Six of these hold a steel bearing plate parallel to a cast-iron gear case, with the two machined faces 48 mm apart. At each place both faces can be bored to suit, 3 mm deep, and these sockets are all that locates the plate. An M10 screw runs through the plate and along the axis into the case, and clamps with about 41 kN. In an emergency stop the gear shafts push the plate sideways with up to 15 kN in total. The tips of a gear wheel pass 11.7 mm from the axis of the closest one. Everything is in oil. At six to a gearbox, the year takes 4,800.

The gear wheel caps the diameter at about 23, and an M10 screw needs an 11 hole. I choose 20 outside, which keeps 1.7 to the wheel.

The sideways share is 15 / 6 = 2.5 kN. With both ends clamped that bends the post by 2.5 kN × 24 mm = 60 N m, or 84 MPa on this section. The screw adds 41,000 / 219 = 187 MPa of compression. 42CrMo4 takes both with ease.

The length is 48 + 3 + 3 = 54, because the post stands on the floors of its sockets. All six must be equally long or the plate tilts, so they are turned from bar, drilled, parted off and then faced to length. The outside is ground to 19.98, a slip fit of 0.02 in a 20 socket, since the posts locate the plate without dowels. A 0.5 chamfer at each end leads them in.

CAD program (build123d, mm):

```python
"""Post."""

from build123d import *

LEAD_IN = 0.5
GROUND_SLIP = 0.02
CLEARANCE_HOLE = {3: 3.4, 4: 4.5, 5: 5.5, 6: 6.6, 8: 9, 10: 11, 12: 13.5}
RIM_Z = -137
BRIDGE_Z = (-210, -185)
POST_D, POST_SOCKET = 20, 3  # each end of a post stands so deep in a bored socket
POST_Z = (BRIDGE_Z[1] - POST_SOCKET, RIM_Z + POST_SOCKET)


def figure(points, plane=Plane.XY, radii=None):
    """A polygon on a plane; radii rounds the corners that it names by their index."""
    with BuildSketch(plane) as sketch:
        with BuildLine():
            Polyline(*points, close=True)
        make_face()
        for index, radius in (radii or {}).items():
            fillet(sketch.vertices().sort_by_distance((*points[index], 0))[0], radius)
    return sketch.sketch


def lathe(*points, radii=None, mode=Mode.ADD):
    """Revolves an outline of (radius, z) about z."""
    revolve(figure(points, Plane.XZ, radii), Axis.Z, mode=mode)


def bore(spots, d, start, end, plane=Plane.XY, lead_in=0):
    """Round holes from start to end along the plane's normal, with a chamfer at the mouth."""
    way = 1 if end > start else -1
    mouth = [(d / 2 + lead_in, start), (d / 2, start + way * lead_in)] if lead_in else [(d / 2, start)]
    with BuildPart() as hole:
        lathe((0, start), *mouth, (d / 2, end), (0, end))
    add([plane.location * Pos(*spot) * hole.part for spot in spots], mode=Mode.SUBTRACT)


def stepped(*steps):
    """A shaft's outline from (diameter, from, to) in rising z, with a lead-in at each outer corner."""
    points = [(0, steps[0][1])]
    for k, (d, low, high) in enumerate(steps):
        r = d / 2
        points += [(r - LEAD_IN, low), (r, low + LEAD_IN)] if k == 0 or steps[k - 1][0] < d - 2 * LEAD_IN else [(r, low)]
        points += [(r, high - LEAD_IN), (r - LEAD_IN, high)] if k == len(steps) - 1 or steps[k + 1][0] < d - 2 * LEAD_IN else [(r, high)]
    return [*points, (0, steps[-1][2])]


POST_STEPS = [(POST_D - GROUND_SLIP, 0, POST_Z[1] - POST_Z[0])]

with BuildPart() as post:
    lathe(*stepped(*POST_STEPS))
    bore([(0, 0)], CLEARANCE_HOLE[10], *POST_STEPS[0][1:])

result = post.part
```
